- Fixed plate of two variable air capacitors, facing half-disc plates that turn between its neighbours.
- Datum: the turning axis; y up.
- Two M4 rods at x ±26, y −26 carry the plates, with clamped rings between them.
- Turning plates: 30 mm radius, with a straight edge through the axis and a hub of 6.5 mm radius.
- They leave slots of 1.52 mm in one capacitor and 2.94 mm in the other. At least 0.4 mm of air is needed on each side.
- Fully turned out, the two sets must not overlap; fully in, they overlap by about 1,250 mm².
- Up to 1.5 kV peak between the sets in the wider-spaced capacitor.
- End frames 68 mm wide limit the width.
- Dry room air. 32 per product, 9,600 a year.

A flat plate on two rods can be blanked from 0.61 mm aluminium, and this number justifies a simple die. In the 1.52 mm slot the sheet leaves 0.455 mm of air a side.

The plate is 64 mm wide and reaches from 1 mm to 32 mm below the axis. It therefore extends 2 mm past the turning plate's rim, and the overlap does not depend on exact centring. The 1 mm step at the top keeps the sets apart when they are turned out.

A notch of 8 mm radius leaves 1.5 mm round the hub. That is more than the 1.165 mm between plates in the high-voltage capacitor, so the hub is not the weak gap. The 4.2 mm rod holes keep 3.9 mm of metal to the edges. Corners are rounded to 2 mm and the blanks tumbled, since burrs would concentrate the field.

The model, in CadQuery:

```python
"""Stator vane."""

import cadquery as cq

VANE_T = 0.61
STATOR_W, STATOR_TOP, STATOR_NOTCH, ROD_AT = 64, 1, 8, 26
STATOR_SPACER = (9.525, 4.2)
RODS = [(-ROD_AT, -ROD_AT), (ROD_AT, -ROD_AT)]

vane = (
    cq.Workplane("XY")
    .moveTo(0, -(STATOR_W / 2 + STATOR_TOP) / 2)
    .rect(STATOR_W, STATOR_W / 2 - STATOR_TOP)
    .extrude(VANE_T)
    .moveTo(0, 0)
    .circle(STATOR_NOTCH)
    .cutThruAll()
    .edges("|Z")
    .fillet(2)
    .pushPoints(RODS)
    .circle(STATOR_SPACER[1] / 2)
    .cutThruAll()
)

result = vane
```
